4,000 a year, two per cart: a seat for the drive axle on its swinging arm.

The arm is a steel tube of 45 mm diameter that runs fore and aft. The axle's foot is flat, 116 mm along the tube and 94 mm across, and is centred over it. Four M10 bolts pass down through the foot, 42 mm fore and aft and 34 mm to each side of its centre. Their nuts go on from below, beside the tube. The arm's height can be set to suit your part.

In a pothole the foot presses down with about 10 kN. In a hard bend it also tries to rock about the tube's axis with 250 Nm. The place gets water and stones from the tyre.

A round tube gives a flat foot only a line to stand on, so a plate on top has to carry the rocking. It is S235, laser-cut and welded along the tube.

Rocking sets the thickness. 250 Nm over the bolts' 68 mm spacing is 3.7 kN a side. At 34 mm from the tube's centre that bends the plate with 125 Nm. A 120 x 10 mm section has 2,000 mm³, so the stress is 63 MPa. At 5 mm it would be 250 MPa, above the steel's yield.

The outline is 120 x 100 mm, a little larger than the foot all round, with 8 mm corners. The four holes are 11 mm, for M10 with some play. At 34 mm out, the nuts clear the side of the tube, so they can be fitted from below.

The model, in FreeCAD:

```python
"""Axle seat."""

import FreeCAD as App
import Part
from FreeCAD import Vector

AXLE_BOLTS = [(x, y) for x in (-42, 42) for y in (-34, 34)]

# A flat blank on z = 0
blank = Part.makeBox(120, 100, 10, Vector(-60, -50, 0))
corners = [e for e in blank.Edges if abs(e.tangentAt(e.FirstParameter).z) > 0.99]
blank = blank.makeFillet(8, corners)

holes = [Part.makeCylinder(11 / 2, 12, Vector(x, y, -1)) for x, y in AXLE_BOLTS]
result = blank.cut(holes)

Part.show(result)
```
